A furnace door is shut by a lever that turns on a pivot in front of it. This part holds the pivot, 300 a year. The datum is the pivot's axis where it meets the door's flat steel face, which extends 88 mm up and down and 52 mm to the nearer side. The pivot's shoulder and two washers of 16 mm diameter bear on a seat 16 mm in front of the door. Its M6 thread runs 12.4 mm back from that seat and takes a nut 10 mm across flats and 6 high. The lever sweeps all round, 1.15 mm in front of the seat. A push of 100 N on its knob, 144 mm to the side, twists the part by 14.4 N·m about an upright line. Behind the door's face is soft blanket. The part is seen, and runs warm.

The nut and the thread's end need a hollow behind the seat, and the twist needs feet above and below. A hat-shaped strip gives both. It's S355, 3 mm thick and 21 wide, laser-cut, bent, tumbled and chrome-plated.

The strip stands upright, 102 mm long, so each half takes 7.2 N·m. In the crown that is 3 × 7200/(21 × 3²) = 114 MPa of shear, against about 205 MPa at yield. Under the crown there are 13 mm, and the thread ends 3.6 mm short of the door.

Each foot has three M3 screws, two side by side near its end and one between them further in. Prying about the foot's edge loads the worst of them with about 290 N. Their nuts sink into the blanket. Inside bend radii equal the thickness. The holes lie near the bends, so they're drilled in a jig after bending, the pivot's at 6.1 mm.

The part in OpenSCAD (millimetres):

```openscad
// Pivot bracket.

$fn = 96;

BRACKET_L = 102;
BRACKET_W = 21;
BRACKET_H = 16;
BRACKET_T = 3;
CROWN = 40;
BRACKET_SLOPE = 60;
BRACKET_HOLES = [[-5, 43.5], [5, 43.5], [0, 34.5]];
PIVOT_PLAY = 0.1;
PIVOT_THREAD = 6;
BOTH = [-1, 1];

BRACKET_SCREWS = [for (s = BOTH, p = BRACKET_HOLES) [p.x, s * p.y]];
CLEAR = 3.4;  // for a 3 mm screw
CORNER_R = 2;
eps = 0.01;

rise = BRACKET_H - BRACKET_T;
knee = CROWN / 2 + rise / tan(BRACKET_SLOPE);
shift = BRACKET_T * tan(BRACKET_SLOPE / 2);  // from a lower corner out to the upper one

// centres of the bends, shared by their inside and outside
crown_bend = [CROWN / 2 - shift, rise - BRACKET_T];
knee_bend = [knee + 2 * shift, 2 * BRACKET_T];

function arc(centre, r, from, to, n = ceil($fn * BRACKET_SLOPE / 360)) = [
    for (i = [0 : n])
        let (a = from + (to - from) * i / n)
        centre + r * [cos(a), sin(a)]
];

// one half of the profile, from the middle out to the foot and back
lower = concat(
    arc(crown_bend, BRACKET_T, 90, 90 - BRACKET_SLOPE),
    arc(knee_bend, 2 * BRACKET_T, 270 - BRACKET_SLOPE, 270),
    [[BRACKET_L / 2 + eps, 0]]
);
upper = concat(
    [[BRACKET_L / 2 + eps, BRACKET_T]],
    arc(knee_bend, BRACKET_T, 270, 270 - BRACKET_SLOPE),
    arc(crown_bend, 2 * BRACKET_T, 90 - BRACKET_SLOPE, 90)
);

module profile() {
    half = concat(lower, upper);
    polygon(concat(half, [for (i = [len(half) - 1 : -1 : 0]) [-half[i].x, half[i].y]]));
}

module outline() {
    offset(r = CORNER_R)
        offset(delta = -CORNER_R)
            square([BRACKET_W, BRACKET_L], center = true);
}

module bracket() {
    intersection() {
        rotate([90, 0, 90])
            linear_extrude(BRACKET_W + 2 * eps, center = true)
                profile();
        translate([0, 0, -eps])
            linear_extrude(BRACKET_H + 2 * eps)
                outline();
    }
}

module hole(d) {
    translate([0, 0, -eps])
        cylinder(d = d, h = BRACKET_H + 2 * eps);
}

difference() {
    bracket();
    for (p = BRACKET_SCREWS)
        translate(p)
            hole(CLEAR);
    hole(PIVOT_THREAD + PIVOT_PLAY);
}
```
